A benchtop water-jet vacuum pump has two vacuum lines, each with a check valve that keeps water out of the glassware if the power fails. We need the valve's upper half. Gas enters through it, and a loose plug rises to shut against it.

Heights are from the top of the lower half's 22 mm hexagon, where your part lands. Above it stands a 16 mm neck with an O-ring 16 × 1.5 at its foot, threaded M16×1.5 from 1.2 to 7 mm. The plug's head is 12.8 mm across. Its rubber pad, 7 mm across, has its face at 12 mm, and backflow lifts both by 1.5 mm.

A vacuum hose of 6 mm bore goes on top, on the same axis. The flow is 8 L/min of free air; when shut, the valve holds 97 kPa. It meets water and solvent vapour at 5 to 30 °C, and must come apart with hand tools. We need 8,000 a year.

The pad's face rises from 12 to 13.5 mm, so that is where the sealing face must be. I make it a nose, 5 mm across, round a 3.7 mm port. It hangs 1.5 mm below the roof, so the roof stays clear of the plug. When shut, 0.097 MPa × 19.6 mm² = 1.9 N presses the pad on a land of only 9 mm².

The room round the plug's head is about 14 mm wide. That leaves 0.6 mm all round, or 27 mm² for the gas, against 10.5 mm² in the port.

The lower face lands on the hexagon, so tightening changes neither the stroke nor the O-ring's squeeze. A recess 1.2 mm deep squeezes the 1.5 mm cord by 20%. A 22 mm hexagon takes the spanner.

Polypropylene suits water and most solvent vapour, and 8,000 a year carries a mould. One unscrewing core forms thread and nose, so no seam crosses the seal. The barb is 6 mm with 7 mm teeth.

CAD program (FreeCAD, mm):

```python
"""Check valve seat. z = 0 is the underside of the lower half's hexagon, 4 mm below the face that this part lands on."""

import math

import FreeCAD as App
import Part
from FreeCAD import Vector

PORT_THREAD = 16
HOSE = 6
BORE, BARB_L, TOOTH = 4, 13, 4
RING_DEEP = 1.2
RING_WIDE = 1.9
CHECK_D = PORT_THREAD
CHECK_AF = 22
CHECK_HEX = 4
CHECK_TOP = 11
CHECK_WALL = 2.5
CHECK_PAD = 16
CHECK_LIFT = 1.5


def turned(*outline):
    """A solid of revolution about Z, from (radius, z) corners."""
    points = [Vector(x, 0, z) for x, z in outline]
    profile = Part.Face(Part.makePolygon(points + points[:1]))
    return profile.revolve(Vector(0, 0, 0), Vector(0, 0, 1), 360)


def barb(root, way, hose=HOSE, length=BARB_L):
    """The outline of a hose barb, from its root to its tip."""
    teeth = [p for s in range(1, length, TOOTH) for p in ((hose / 2, s), (hose / 2 + 0.5, s + 0.6))]
    return [(r, root + way * s) for r, s in [(hose / 2, 0), *teeth, (hose / 2, length)]]


def waterway(start, tip):
    """The bore of a moulded barb, widest at the tip."""
    return turned((0, start), (BORE / 2 - 0.01 * abs(tip - start), start), (BORE / 2, tip), (0, tip))


def hexagon(af, high, z=0):
    corner = af / 2 / math.cos(math.pi / 6)
    points = [Vector(corner * math.cos(i * math.pi / 3), corner * math.sin(i * math.pi / 3), z) for i in range(6)]
    return Part.Face(Part.makePolygon(points + points[:1])).extrude(Vector(0, 0, high))


CHECK_NOSE = CHECK_PAD + CHECK_LIFT
CHECK_CROWN = CHECK_NOSE + 1.5 + CHECK_WALL
SEAT_ROOM = [(CHECK_D / 2 + RING_WIDE, CHECK_HEX), (CHECK_D / 2 + RING_WIDE, CHECK_HEX + RING_DEEP), (CHECK_D / 2, CHECK_HEX + RING_DEEP), (CHECK_D / 2, CHECK_TOP + 1),
             (7.1, CHECK_TOP + 1), (7, CHECK_CROWN - CHECK_WALL), (3.2, CHECK_CROWN - CHECK_WALL), (2.5, CHECK_NOSE)]

r = CHECK_D / 2 + CHECK_WALL
seat = hexagon(CHECK_AF, CHECK_HEX, z=CHECK_HEX)
seat = seat.fuse(turned((0, CHECK_HEX), (r, CHECK_HEX), (r, CHECK_CROWN - 1), (r - 1, CHECK_CROWN), *barb(CHECK_CROWN, 1), (0, CHECK_CROWN + BARB_L))).removeSplitter()
seat = seat.cut(turned((0, CHECK_HEX), *SEAT_ROOM, (0, CHECK_NOSE)))
seat = seat.cut(waterway(CHECK_NOSE, CHECK_CROWN + BARB_L))

result = seat.removeSplitter()
Part.show(result)
```
